Steel members lie on two trestles while a robot welds them. This part closes the top of one trestle and carries the bars on which the work rests.

- Datum: the middle of its upper face, level.
- Below it stand four upright plates, 6 mm thick, that form a box 250 mm wide and 970 mm long over their outer faces. Their height is cut to suit this part.
- On it lie two bars, 30 mm wide and 940 mm long, 70 mm either side of the middle and parallel to the long sides.
- Load: 5 kN, entering the bars at four places. Allow double when the crane sets the work down.
- Spatter and grinding dust fall on it daily.
- 80 a year.

The load comes down between the walls, so this is a plate in bending. Each contact brings 1.25 kN, 52 mm from the nearest wall's centre: 65 N·m. If 100 mm of plate shares it, 10 mm thickness gives 65,000 / 1,667 = 39 MPa, or 78 MPa when the crane sets down hard. A 6 mm plate would reach 217 MPa in that case, close to the 235 MPa yield of S235.

I make it a plain rectangle of 250 × 970 mm, flush with the outer faces of the box. Nothing then sticks out to catch a sling, and the welds run along the outer edges where a torch reaches them. It needs no holes, since walls and bars are welded on. Laser cutting from S235 plate gives the outline in one step.

The part in CadQuery (millimetres):

```python
"""Trestle top."""

import cadquery as cq

TRESTLE_W = 250
TRESTLE_LONG = 970
TRESTLE_PAD_T = 10

result = cq.Workplane("XY").rect(TRESTLE_W, TRESTLE_LONG).extrude(-TRESTLE_PAD_T)
```
